A furnace's control column, a shell of 2 mm sheet, needs a top that carries a hoist mast. From the column's centre, with x toward the furnace and y to the rear, the shell's inner faces are at x = -111.5 and 113 and y = ±238, with 2 mm inner bend radii, and its left side is open between y = ±212; the mast's foot covers x = 12 to 115 and takes four M8 bolts at x = 30 and 70, y = ±45, with 1 mm of setting each way. Three cable sockets with M16 x 1.5 threads sit at (66, ±14) and (38, 0), two M6 screws at (±60, 220) hold a wall stay, and a jammed hoist can push or pull 340 N at x = 320; indoors, 60 a year.

The jam sets the load. When the hoist pushes down, the mast tries to lift about the foot's edge at x = 12, and the bolts at x = 70 hold it: 340 N x 308 mm / 58 mm = 1,800 N, or 900 N a bolt. The shell's 2 mm sheet would dish under that. This plate is 6 mm S235, 27 times as stiff in bending, laser-cut, welded into the shell and powder coated with it.

It fits inside the walls, with corners of 2 mm radius to follow the shell's bends. On the open left side a tongue 423.4 mm wide fills the space between the shell's edges, with 0.3 mm left at each end.

The bolt holes are 10 mm, so the M8 bolts can shift 1 mm each way while the mast is set. The socket and stay threads are tapped in the plate itself: 6 mm gives four turns of M16 x 1.5 and six of M6.

The model, in CadQuery:

```python
"""Column top."""

import cadquery as cq

DEPTH = 480
HALF = DEPTH / 2
COLUMN_W = 230
SHELL_W = 205
SHEET, THIN, BEND_R = 2, 1.5, 2
WIDE = {3: 4, 4: 5.5, 5: 6.5, 6: 8, 8: 10}  # across bends and welds
BOTH = (-1, 1)
COLUMN_X = -SHELL_W - COLUMN_W / 2
SIDE = COLUMN_W / 2
COLUMN_LIP, COLUMN_TOP_T = 28, 6
ANCHOR_SCREWS = [(s * 60, HALF - 20) for s in BOTH]  # in the top plate, for the site's wall stay
MAST_X = -178
FOOT_BOLTS = [(x, s * 45) for x in (-112, -72) for s in BOTH]  # with the mast off for transport, their holes take eye bolts
SOCKET_D = 16
MAST_SOCKETS = [(-76, -14), (-76, 14), (-104, 0)]

tongue = (
    cq.Workplane("XY")
    .box(SIDE - THIN, DEPTH - 2 * (COLUMN_LIP + 0.3), COLUMN_TOP_T)
    .translate(((THIN - SIDE) / 2, 0, -COLUMN_TOP_T / 2))
)

result = (
    cq.Workplane("XY")
    .box(COLUMN_W - THIN - 2 * SHEET, DEPTH - 2 * SHEET, COLUMN_TOP_T)
    .edges("|Z")
    .fillet(BEND_R)
    .translate((THIN / 2, 0, -COLUMN_TOP_T / 2))
    .union(tongue)
    .faces(">Z")
    .workplane(origin=(MAST_X - COLUMN_X, 0, 0))
    .pushPoints(FOOT_BOLTS)
    .hole(WIDE[8])
    .faces(">Z")
    .workplane(origin=(MAST_X - COLUMN_X, 0, 0))
    .pushPoints(MAST_SOCKETS)
    .hole(SOCKET_D)
    .faces(">Z")
    .workplane(origin=(0, 0, 0))
    .pushPoints(ANCHOR_SCREWS)
    .hole(6)
)
```
